A knife disconnector stands on two level beams, one under the hinges' insulators and one under the jaws'. Both are this part, so 800 are needed a year.

Measure from the middle of the beam's front face. Three porcelain insulators, with feet 100 mm across, stand on that face at 0 and 210 mm to either side. Each is held by one M10 bolt put in from behind. The beam fits between two steel cheeks whose inner faces are 592 mm apart. Each cheek takes two M8 bolts, 20 mm behind the front face and 12 mm above and below the middle. The cabinet's rear rails begin 40 mm behind the front face.

In a short circuit of 50 kA peak, an insulator is pushed along the beam with up to 1,250 N, acting 170 mm in front of the face.

The insulators' feet must be earthed through the beam and the cheeks. The air is damp at times.

The beam must hold three insulators against a sideways blow and conduct to the cheeks. I fold it from 3 mm S235 as a shallow pan, 592 x 56 mm and 34 mm deep. Laser cutting and folding need no tool of their own at 800 a year.

The blow bends the beam most at an outer insulator, 86 mm from one cheek and 506 mm from the other. The long side then takes 1,250 x 170 x 506/592 = 182 N m. A flat 3 mm strip has 68 mm³ at the bolt hole and would see 2,680 MPa. With the flanges it is about 1,660 mm³, or 109 MPa, and S235 yields at 235 MPa. The web close round the bolt is loaded harder, and that is to be tested.

The end flanges give the cheeks' M8 bolts their seats, so no brackets are needed. The open back lets the insulators' bolts in, and the 34 mm depth stays 6 mm clear of the rails.

Powder coating keeps off rust. The end faces and the bolts' seats are masked, or the paint would break the earth path.

CAD program (build123d, mm):

```python
"""Switch beam."""

from build123d import *

SHEET = 2
CENTRE_X = 610
PHASE_PITCH = 210
PHASE_X = [CENTRE_X + k * PHASE_PITCH for k in (-1, 0, 1)]
BASE_Y, BASE_W, BASE_H, BASE_BOLT_Y, BASE_BOLTS = 1070, 592, 56, 1090, (-12, 12)
CLEAR = {3: 3.4, 4: 4.5, 5: 5.5, 6: 6.6, 8: 9, 10: 11, 12: 13.5}
ADD, CUT = Mode.ADD, Mode.SUBTRACT
ORIGIN = [(0, 0)]
SKETCH_PLANES = {"x": (Plane.YZ, Vector(1, 0, 0)), "y": (Plane.XZ, Vector(0, 1, 0)), "z": (Plane.XY, Vector(0, 0, 1))}


def both(size):
    return (-size / 2, size / 2)


def extent(span):
    return span[1] - span[0]


def outline(*corners):
    """A sketch through (u, v) corners; a third number rounds that corner."""
    with BuildSketch() as sketch:
        Polygon(*[corner[:2] for corner in corners], align=None)
        for radius in sorted({corner[2] for corner in corners if corner[2:] and corner[2]}):
            spots = [Vector(corner[:2]) for corner in corners if corner[2:] == (radius,)]
            fillet([v for v in sketch.vertices() if any((Vector(v) - spot).length < 1e-4 for spot in spots)], radius)
    return sketch.sketch


def strip(path, t, radius=None):
    """The edge view of sheet or bar bent along a centre line; the inside radius is one thickness, or as given for all bends or each."""
    radii = [0, *radius, 0] if isinstance(radius, list) else [radius or t] * len(path)
    points = [Vector(p) for p in path]
    ways = [(b - a).normalized() for a, b in zip(points, points[1:])]
    sides = {1: [], -1: []}
    for point, inside, before, after in zip(points, radii, ways[:1] + ways, ways + ways[-1:]):
        mitre = Vector(-before.Y - after.Y, before.X + after.X) / (1 + before.dot(after))
        turn = before.cross(after).Z
        for side, corners in sides.items():
            corner = point + mitre * side * t / 2
            corners.append((corner.X, corner.Y, 0 if abs(turn) < 1e-6 else inside if turn * side > 0 else inside + t))
    return outline(*sides[-1], *reversed(sides[1]))


def prism(sketch, axis, span, mode=ADD):
    """Extrudes a sketch along an axis; its (u, v) are (y, z), (x, z) or (x, y)."""
    plane, way = SKETCH_PLANES[axis]
    extrude((Pos(way * min(span)) * plane.location * sketch).faces(), abs(extent(span)), dir=way, mode=mode)


def block(xs, ys, zs, mode=ADD):
    with Locations((min(xs), min(ys), min(zs))):
        Box(abs(extent(xs)), abs(extent(ys)), abs(extent(zs)), align=Align.MIN, mode=mode)


def rounds(d, axis, span, spots=ORIGIN, mode=ADD):
    middle = sum(span) / 2
    with Locations(*[{"x": (middle, u, v), "y": (u, middle, v), "z": (u, v, middle)}[axis] for u, v in spots]):
        Cylinder(d / 2, abs(extent(span)), rotation={"x": (0, 90, 0), "y": (90, 0, 0), "z": (0, 0, 0)}[axis], mode=mode)


def holes(d, axis, span, spots=ORIGIN):
    rounds(d, axis, span, spots, CUT)


def pan(xs, zs, deep, t=SHEET, ends=None):
    """Sheet with its face on y = 0 and four flanges toward +y, with relieved, closed corners."""
    (x0, x1), (z0, z1), ends, relief, h = xs, zs, ends or deep, 2 * t + 0.5, t / 2
    prism(strip([(x0 + h, ends), (x0 + h, h), (x1 - h, h), (x1 - h, ends)], t), "z", (z0 + relief, z1 - relief))
    prism(strip([(deep, z0 + h), (h, z0 + h), (h, z1 - h), (deep, z1 - h)], t), "x", (x0 + relief, x1 - relief))
    for x, z in ((x0, z0), (x1 - t, z1 - t)):
        block((x, x + t), (relief, ends), (z0 + t + 0.2, z1 - t - 0.2))
        block(xs, (relief, deep), (z, z + t))


with BuildPart() as part:
    pan(both(BASE_W), both(BASE_H), 34, 3)
    holes(CLEAR[10], "y", (0, 3), [(x - CENTRE_X, 0) for x in PHASE_X])
    holes(CLEAR[8], "x", both(BASE_W), [(BASE_BOLT_Y - BASE_Y, z) for z in BASE_BOLTS])

result = part.part
```
